This piece fills an opening on top of a toy robot's head, where the front and rear shells meet. Datum is the head's centre: y rearward from the seam, z up.

The opening is symmetrical. It is 10 mm wide at its front edge, y -9.9, and 22.4 wide at the seam. Behind the seam it narrows to 17 at y 3.5, and its rear edge bows forward to y 2.1 in the middle. The shells are 1.2 mm thick, with their tops at about z 24.2. Two ribs of the front shell run fore and aft below the opening, x 2.4 to 3.5 on each side, tops at z 20.95, starting 1 mm ahead of the seam. They are 3.75 mm deep there and 1.2 x 3.85 at their roots, at y -7.4; the 6.4 mm between stand free, with nothing below.

The shells close round the piece from front and back, and it must not lift out. A child may press on it with 50 N. We need 200,000 a year.

Because the shells close from front and back, the piece can be trapped and needs no screw or glue. It gets a tongue at each end, 7.6 mm wide and 1.4 thick, that reaches under the shells: 1.9 mm in front and 2.7 behind.

Its flat underside lies at z 21.1, 0.15 mm above the ribs, so a press lands on them. It meets them on about 17 mm², and 50 N makes about 3 MPa of bearing pressure, which ABS carries easily. In bending they are too weak alone: a press at the seam puts at least 25 N on each free end, 6.4 mm from the root, and 160 N mm makes about 54 MPa there, while ABS yields at about 40. So the rear shell's designer is asked for a pair of ribs too, at x 7 to 7.8 on each side and z 14 to 21, running from y 0.3 back into the shell; without them the 50 N isn't met. Behind the opening they must rise to the shell's roof: if they stayed at z 21 they would meet it only 10 mm from their ends, and 50 N on one would make about 77 MPa. They reach only 2.9 mm out under the piece and stand 0.05 mm higher than the front ones, so they take a press at the seam: even all 50 N on the end of one, 145 N mm, makes about 22 MPa at its root. A second pair in the front shell would not do: with a press 5 mm off the middle, its outer rib would take 27 N and see 58 MPa.

At its foot the outline is 0.1 mm smaller than the opening. The top is domed, with a radius of 150 mm lengthwise and 55 across, and stands about half a millimetre proud of the shells. That makes the middle 3.6 mm thick. With only a pocket between the front ribs, both sides would stay solid and up to 3.5 mm thick, the 1.4 mm tongue would freeze before they were packed, and the dome would sink. So the whole piece is cored from below, 1.4 to 2.2 deep, which leaves 1.4 mm in the dome and at the edges, no more than in the tongue. Over each rib, front and rear, stays a land 0.9 mm wide, about two thirds of the dome's thickness, so that it hardly shows on top. Cored so, the piece still carries the press: 50 N midway between the rear ribs makes 185 N mm, which the rear edge, its tongue and 4 mm of the dome take at about 20 MPa; just beside the tongue, 90 N mm makes about 25. Everything draws up or down from the underside, so a plain two-part injection mould does it, gated on the front tongue.

The sides, up to 3.4 mm high, and the tongues' edges would scrape along the mould if they were upright. They have 1 degree of draft, narrowing upward, which takes at most 0.06 mm off each side. The model below draws only this piece, so the rear shell's new ribs aren't in it.

CAD program (FreeCAD, mm):

```python
"""Crown."""

import math
import FreeCAD as App
import Part
from FreeCAD import Vector

CROWN = [(4.9, -9.8), (11.1, 0), (8.4, 3.4), (0, 2)]
CROWN_Z, CROWN_TOP, CROWN_RADII, CROWN_TONGUES = 21.1, 24.7, (150, 55), (-11.8, 4.8)
CROWN_WAYS = [(0.55, -1), (1.22, 0.07), (0.34, 1.18), (0, 1)]  # how each point of the outline moves when all sides move out by 1
WALL, DRAFT = 1.4, 1  # no thicker than the tongue, through which the mould is filled
LANDS = [(2.5, 3.4, -10), (7.1, 8, 0)]  # over the ribs of the front and the rear shell: x from and to, and the y from which they run back


def tan(angle):
    return math.tan(math.radians(angle))


def slab(x0, x1, y0, y1, z0, z1, draft=0):
    """A block that narrows by its draft from z0 to z1."""
    (x0, x1), (y0, y1), lean = sorted((x0, x1)), sorted((y0, y1)), (z1 - z0) * tan(draft)
    # A wedge narrows along its y, which is then turned up to z
    wedge = Part.makeWedge(x0, z0, -y1, -y1 + lean, x0 + lean,
                           x1, z1, -y0, -y0 - lean, x1 - lean)
    return wedge.rotated(Vector(0, 0, 0), Vector(1, 0, 0), 90)


def crown_prism(grow, z0, z1, draft=0):
    """The outline, grown alike on all sides, which narrows by its draft from z0 to z1."""
    def rim(grow, z):
        half = [Vector(x + grow * across, y + grow * along, z) for (x, y), (across, along) in zip(CROWN, CROWN_WAYS)]
        other = [Vector(-p.x, p.y, p.z) for p in half]
        sides = Part.makePolygon(other[2::-1] + half[:3])
        return Part.Wire(sides.Edges + [Part.Arc(half[2], half[3], other[2]).toShape()])
    return Part.makeLoft([rim(grow, z0), rim(grow - (z1 - z0) * tan(draft), z1)], True, True)


def dome(inset=0):
    """The torus whose outer side domes the crown."""
    torus = Part.makeTorus(CROWN_RADII[0] - CROWN_RADII[1], CROWN_RADII[1] - inset)
    torus.Placement = App.Placement(Vector(0, -2.5, CROWN_TOP - CROWN_RADII[0]), App.Rotation(Vector(0, 1, 0), 90))
    return torus


def crown_core():
    """The hollow, one wall inside the edges and the dome, less a land over each rib."""
    core = crown_prism(-WALL, CROWN_Z, 27, DRAFT).common(dome(WALL))
    return core.cut([slab(s * x0, s * x1, y, 4, CROWN_Z, 24, -DRAFT) for x0, x1, y in LANDS for s in (1, -1)])


crown = crown_prism(0, CROWN_Z, 27, DRAFT).common(dome())
# Tongues that lie under both shells
crown = crown.fuse(slab(-3.8, 3.8, *CROWN_TONGUES, CROWN_Z, CROWN_Z + 1.4, DRAFT)).removeSplitter()
crown = crown.cut(crown_core())

result = crown
Part.show(result)
```
